Users plug their gripper's air and signals into this part, on top of a robot's forearm. The forearm has a flat seat of 54 × 42 mm, and all positions count from its centre. A window in it spans -23 to 21.5 mm along and ±11.5 mm across, with a foam seal round it. M3 threads lie at ±22 and ±16 mm. Four air ports, M5, are needed at -18 and -6 mm along and ±6 mm across. Each takes a hose fitting from below and a plug or the user's fitting from above, both with 4 mm of thread. An M16 × 1.5 signal socket goes at 10 mm along, on the centreline. Air is at 5 bar, the joint must meet IP67, and 1,000 a year are needed.

Two fittings meet in each air port, each with 4 mm of thread, so the metal there must be over 8 mm thick. A plate of that thickness throughout would stand needlessly proud of the arm. I make it 3 mm thick, 52 × 40 mm, with a pad 6 mm deep underneath that drops through the window. That gives 9 mm at the ports.

The pad is 43.5 × 22 mm, 0.5 mm clear of the window all round. It leaves 3 mm of wall beside the M16 thread and 2 mm beside the outer air ports. Four 3.4 mm screw holes lie outside the seal.

Aluminium 6061-T6 cuts clean threads. The plate is milled, drilled and tapped from below in one clamping, so pad and threads agree, then turned over and faced. Tumbling and paint follow.

The part in build123d (millimetres):

```python
"""Port plate."""

import math
from typing import NamedTuple
from build123d import *

ALLOWANCE = 4
GASKET = 0.7
PORT_LENGTH = 52
PORT_WIDTH = 40
PORT_T = 3
PORT_BOSS = 6
PORT_SOCKET_X, AIR_PORTS = 10, [(x, y) for x in (-18, -6) for y in (-6, 6)]
PORT_SCREWS = [(x, y) for x in (-22, 22) for y in (-16, 16)]
THREADS = {3: (0.5, 3.4, 5.5, 2.5), 4: (0.7, 4.5, 7, 3), 5: (0.8, 5.5, 8.5, 4), 8: (1.25, 9, 13, 6), 12: (1,), 16: (1.5,)}
O_RINGS = {"deck": (159, 2), "stub": (55, 1.5), "reducer 4": (64, 1.5), "reducer 6": (48, 1.5), "output ring": (47, 1.5), "tube 1": (46, 2), "tube 4": (30, 2)}
O_GROOVES = {1.5: (1.15, 2), 2: (1.55, 2.7)}  # depth and width by cord: squeezed 23%, filled 77%
GLAND_ANGLE, GLAND_EDGE = 20, 0.2  # the lead-in of ISO 3601-2 in the castings, and the radius of its edges
GLAND_LEADS, GLAND_DEPTHS = {1.5: 1, 2: 1.25}, {1.5: 2.2, 2: O_GROOVES[2][1]}  # by cord: the cone opens wider than the free ring, which seals below it
RAMP_ANGLE = 30
LEAD = 0.5
X = Vector(1, 0, 0)
Z = Vector(0, 0, 1)


def spot(frame, *point):
    return (frame * Pos(*point)).position


def way(frame, direction=Z):
    return spot(frame, direction) - frame.position


def facing(point, out, across=None):
    """A frame at point whose z is out."""
    return Plane(point, x_dir=across or (Z if abs(out.X) > 0.99 else X), z_dir=out).location


def polar(radius, angle):
    return radius * math.cos(math.radians(angle)), radius * math.sin(math.radians(angle))


def wrap(circles, inset=0):
    """The face inside the lines that run anticlockwise from circle to circle (x, y, radius)."""
    circles = [(Vector(x, y), r - inset) for x, y, r in circles]
    normals = [math.degrees(math.atan2((b - a).Y, (b - a).X) - math.acos((r - s) / (b - a).length)) for (a, r), (b, s) in zip(circles, circles[1:] + circles[:1])]
    arcs = []
    for (centre, r), start, end in zip(circles, normals[-1:] + normals, normals):
        turn = (end - start) % 360 if r > 0 else -((start - end) % 360)
        arcs.append([centre + polar(r, start + turn * part) for part in (0, 0.5, 1)])
    with BuildSketch() as sketch:
        with BuildLine():
            for arc, following in zip(arcs, arcs[1:] + arcs[:1]):
                ThreePointArc(*arc)
                Line(arc[2], following[0])
        make_face()
    return sketch.face()


def corners(*points):
    """The circles that round an anticlockwise polygon of corners (x, y, radius)."""
    circles = []
    for before, (x, y, r), after in zip(points[-1:] + points, points, points[1:] + points[:1]):
        a, b = ((Vector(p[0], p[1]) - (x, y)).normalized() for p in (before, after))
        centre = Vector(x, y) + (a + b) * (r / abs(a.cross(b).Z))
        circles.append((centre.X, centre.Y, r if b.cross(a).Z > 0 else -r))
    return circles


def oblong(x0, x1, y0, y1, r):
    return corners((x0, y0, r), (x1, y0, r), (x1, y1, r), (x0, y1, r))


def turned(*profile):
    """A closed profile of (radius, z) or (radius, z, corner radius), revolved about z."""
    with BuildPart() as part:
        with BuildSketch(Plane.XZ) as sketch:
            with BuildLine():
                Polyline(*[p[:2] for p in profile], close=True)
            make_face()
            for r, z, corner in (p for p in profile if len(p) == 3):
                fillet(sketch.vertices().sort_by_distance((r, z, 0))[0], corner)
        revolve(axis=Axis.Z)
    return part.part


class Cut(NamedTuple):
    how: str
    name: str
    at: list
    d: float
    top: float
    floor: float
    cored: float = 0
    island: float = 0
    through: bool = False
    lead: bool = True
    cone: float = 0


def ramp_rise(length):
    return length * math.tan(math.radians(RAMP_ANGLE))


def gland_rise(length):
    return length * math.tan(math.radians(GLAND_ANGLE))


def gland_size(ring):
    bore, cord = O_RINGS[ring]
    return bore + 2 * O_GROOVES[cord][0], O_GROOVES[cord][1]


class Side:
    """The features that are cut from one side of a piece. Levels count along the frame's z, toward the tool."""

    def __init__(self, name, frame, flip=1):
        self.name, self.frame, self.flip, self.cuts = name, frame, flip, []

    def note(self, how, name, at, *sizes, **more):
        self.cuts.append(Cut(how, name, [(p[0], p[1] * self.flip, *p[2:]) for p in at][::self.flip], *sizes, **more))

    def face(self, name, x0, x1, y0, y1, level, stock=ALLOWANCE):
        self.note("face", name, oblong(x0, x1, y0, y1, 1), 0, level + stock, level)

    def lands(self, at, screw, level, gap=GASKET):
        """Sinks a face for its gasket, and leaves a land under each screw."""
        self.note("lands", "bed of the gasket", at, THREADS[screw][2], level, level - gap)

    def pocket(self, name, circles, top, floor):
        self.note("pocket", name, circles, 0, top, floor)

    def slot(self, name, start, end, width, top, floor):
        self.note("slot", name, [start, end], width, top, floor)

    def recess(self, name, at, d, top, floor, **more):
        self.note("recess", name, at, d, top, floor, **more)

    def seat(self, name, at, d, top, floor, **more):
        """A bored seat with a lead-in."""
        self.note("seat", name, at, d, top, floor, **more)

    def gland(self, ring, at, top, cored=0):
        """The step for an O-ring at the mouth of a bore, with a cone that squeezes the ring on its way in; gives the level of its floor."""
        cord = O_RINGS[ring][1]
        floor = top - GLAND_DEPTHS[cord]
        self.note("gland", "step for the O-ring", at, gland_size(ring)[0], top, floor, cored=cored, cone=GLAND_LEADS[cord])
        return floor

    def back(self, name, at, d, level, bore):
        """A face that looks away from the tool, reached through a bore."""
        self.note("back", name, at, d, level, level - 3, cored=bore)

    def ramp(self, name, at, d, top, floor):
        """The cone on a collar's end, over which a seal's lip slides."""
        self.note("ramp", name, at, d, top, floor)

    def spot(self, name, at, d, top, floor):
        self.note("spot", name, at, d, top, floor)

    def sink(self, name, at, d, top):
        """The chamfer at a hole's mouth."""
        self.note("sink", name, at, d, top, top - d / 2)

    def drill(self, name, at, d, top, floor, through=True):
        self.note("drill", name, at, d, top, floor, through=through)

    def ream(self, name, at, d, top, floor, through=True):
        self.note("ream", name, at, d, top, floor, through=through)

    def tap(self, name, at, size, top, floor, through=False):
        self.note("tap", name, at, size, top, floor, through=through)


def machine(sides):
    """Cuts the features into the part that is being built."""
    for side in sides:
        for cut in side.cuts:
            mouth, depth = side.frame * Pos(0, 0, cut.top), cut.top - cut.floor
            if cut.how in ("face", "pocket", "slot"):
                outline = [(*p, cut.d / 2) for p in cut.at] if cut.how == "slot" else cut.at
                extrude(mouth * wrap(outline), amount=depth, dir=-way(mouth), mode=Mode.SUBTRACT)
                continue
            if cut.how == "lands":
                bed = Face(Wire.make_circle(500), [Pos(*p) * Wire.make_circle(cut.d / 2) for p in cut.at])
                extrude(mouth * bed, amount=depth, dir=-way(mouth), mode=Mode.SUBTRACT)
                continue
            r, inner = cut.d / 2, cut.island / 2
            profile = [(inner, 0), (inner, -depth), (r, -depth), (r, 0)]
            if cut.how == "seat" and cut.lead:
                profile[3:] = [(r, -LEAD), (r + LEAD, 0)]
            if cut.how == "gland":
                rim = r + gland_rise(cut.cone)
                profile = [*profile[1:3], (r, -cut.cone, GLAND_EDGE), (rim, 0, GLAND_EDGE), (rim + LEAD, 0), (rim + LEAD, LEAD), (0, LEAD)]
            if cut.how == "sink":
                del profile[2]
            if cut.how == "ramp":
                profile = [(r - ramp_rise(depth), 0), (r + ramp_rise(1), -depth - 1), (r + ramp_rise(1), 0)]
            if cut.how == "tap":  # the tap runs out of a through hole, and its drill goes further still
                pitch = THREADS[cut.d][0]
                tip, drilled = (depth + 2 * pitch, depth + 3.6 * pitch) if cut.through else (depth, depth + 2 * pitch)
                profile[1:3] = [(0, -drilled), (r - pitch / 2, -drilled), (r - pitch / 2, -tip), (r, -tip)]
            hole = turned(*profile)
            with Locations(*[mouth * Pos(*p) for p in cut.at]):
                add(hole, mode=Mode.SUBTRACT)


def port_window():
    return oblong(-PORT_LENGTH / 2 + 3.5, PORT_LENGTH / 2 - 5, -11, 11, 5)


def port_outline():
    return oblong(-PORT_LENGTH / 2, PORT_LENGTH / 2, -PORT_WIDTH / 2, PORT_WIDTH / 2, 4)


def port_side():
    under = Side("underside", facing((0, 0, 0), -Z), -1)
    under.tap("air ports", AIR_PORTS, 5, PORT_BOSS, -PORT_T, through=True)
    under.tap("signal socket", [(PORT_SOCKET_X, 0)], 16, PORT_BOSS, -PORT_T, through=True)
    under.drill("screws", PORT_SCREWS, 3.4, 0, -PORT_T)
    return under


def numbers(vector):
    return [round(v, 5) for v in vector]


def point(frame, *at):
    return numbers(spot(frame, *at))


def end(on, by, frame, *at, out=Z, row=X, **more):
    return {"on": on, "by": by, "at": point(frame, *at), "out": numbers(way(frame, out)), "row": numbers(way(frame, row)), **more}


with BuildPart() as part:
    extrude(wrap(port_outline()), amount=PORT_T)
    extrude(wrap(port_window()), amount=-PORT_BOSS)
    machine([port_side()])

result = part.part
```
